A fixed axle is needed for the wheels inside a rubber track. One design serves road wheels and idlers. Zero is the track's middle, positive outboard.

Three bearings of 20 bore sit on it: one from -8.5 to 3.5, and one on each side between 39.5 and 60.1. Inboard, a sleeve of 20 bore fills the space from -39.5 to -8.5 and is fixed to the carrier. Outboard, the carrier has a plain 25 mm bore between 14 and 34. The carriers are welded, so their spacing varies by some tenths. All three inner rings must still be clamped tight, without shims, and the axle goes in from the outboard side.

Covers leave room to 75 each way. At worst 2.9 kN acts on one outer bearing, with the carriers' middles at ±24. We build 800 a year.

The varying gap decides the shape. The axle is 19.98 mm in diameter with one 24.97 mm step from 3.5 to 39.5, which slides in the outboard bore and is clamped to nothing there. A screw in the inboard end pulls the step against the middle bearing, and so clamps that bearing, the sleeve and the inboard bearing in one stack. A screw in the other end clamps the outboard bearing against the step's far face. The carriers' spacing no longer matters.

At the inboard carrier the load gives 2.9 × 26 = 75 N m, or 96 MPa in 20 mm. C45 carries that easily and turns cleanly.

The axle is 119.2 mm long, so each end stops 0.5 short of its bearing and the screws press on the rings, each through a hardened washer 28 wide and 4 thick, as an M10 button head is only 17.5 wide and would miss a ring of 20 bore. Both ends are tapped M10, 19 deep, and have 1 mm chamfers to lead the bearings on.

CAD program (build123d, mm):

```python
"""Wheel axle. Its step slides in the outboard bush or arm, and clamps the guide disc's bearing against the inboard one, whatever the welded gap."""

import math
from build123d import *

BRG_BORE = 20
BRG_W = 12
TWIN_W = 20.6
JOURNAL_D = BRG_BORE - 0.02                                 # g6
END_GAP = 0.5                                               # axles end short, so that their screws clamp the stack
LEAD = 0.5                                                  # lead-in chamfers
TAP_DRILL = {5: 4.2, 10: 8.5}
GUIDE_DISC_W = 20
DISC_Y = 39                                 # from the middle of the track: the horns meet the outer discs before the guide disc
DISC_POCKET = 6
WHEEL_FLANGE = 8
WHEEL_LIP = 2.5
WHEEL_HUB_Y = DISC_Y + DISC_POCKET - WHEEL_FLANGE
BRG_Y = WHEEL_HUB_Y + WHEEL_LIP
STACK_Y = BRG_Y + TWIN_W
GUIDE_LIP = 1.5
GUIDE_BRG_IN = GUIDE_LIP - GUIDE_DISC_W / 2                 # inboard face of the guide disc's bearing
GUIDE_BRG_OUT = GUIDE_BRG_IN + BRG_W
AXLE_L = 2 * (STACK_Y - END_GAP)
AXLE_BORE = 25                              # in outboard bushes and fork arms
AXLE_STEP_D = AXLE_BORE - 0.03              # the axle's step and the spacers' spigots slide in it
AXLE_SCREW = 10
AXLE_THREAD_L = 19
AXLE_DRILL_L = 24
UP = (Align.CENTER, Align.CENTER, Align.MIN)
DOWN = (Align.CENTER, Align.CENTER, Align.MAX)


def rims(builder, *circles):
    """The round edges about z that have the given (diameter, height)."""
    return [e for e in builder.edges().filter_by(GeomType.CIRCLE)
            if any(abs(2 * e.radius - d) < 0.001 and (e.arc_center - Vector(0, 0, z)).length < 0.001 for d, z in circles)]


def blind_hole(d, thread, depth, countersink=0):
    """A tapped hole from z = 0 down, with the drill's point."""
    core = TAP_DRILL[d] / 2
    with BuildPart() as hole:
        with BuildSketch(Plane.XZ):
            Polygon((0, 0), (0, -depth - core / math.tan(math.radians(59))), (core, -depth), (core, -thread), (d / 2, -thread), (d / 2, 0), align=None)
        revolve(axis=Axis.Z)
        if countersink:
            Cone(d / 2, d / 2 + countersink, countersink, align=DOWN)
    return hole.part


with BuildPart() as axle:
    Cylinder(JOURNAL_D / 2, AXLE_L / 2, align=UP)
    chamfer(rims(axle, (JOURNAL_D, AXLE_L / 2)), 2 * LEAD)
    with Locations((0, 0, AXLE_L / 2)):
        add(blind_hole(AXLE_SCREW, AXLE_THREAD_L, AXLE_DRILL_L, LEAD), mode=Mode.SUBTRACT)
    mirror(about=Plane.XY)
    with BuildSketch(Plane.XY.offset(GUIDE_BRG_OUT)):
        Circle(AXLE_STEP_D / 2)
        Circle(JOURNAL_D / 2, mode=Mode.SUBTRACT)
    extrude(amount=BRG_Y - GUIDE_BRG_OUT)
    chamfer(rims(axle, (AXLE_STEP_D, GUIDE_BRG_OUT)), LEAD)

result = axle.part
```
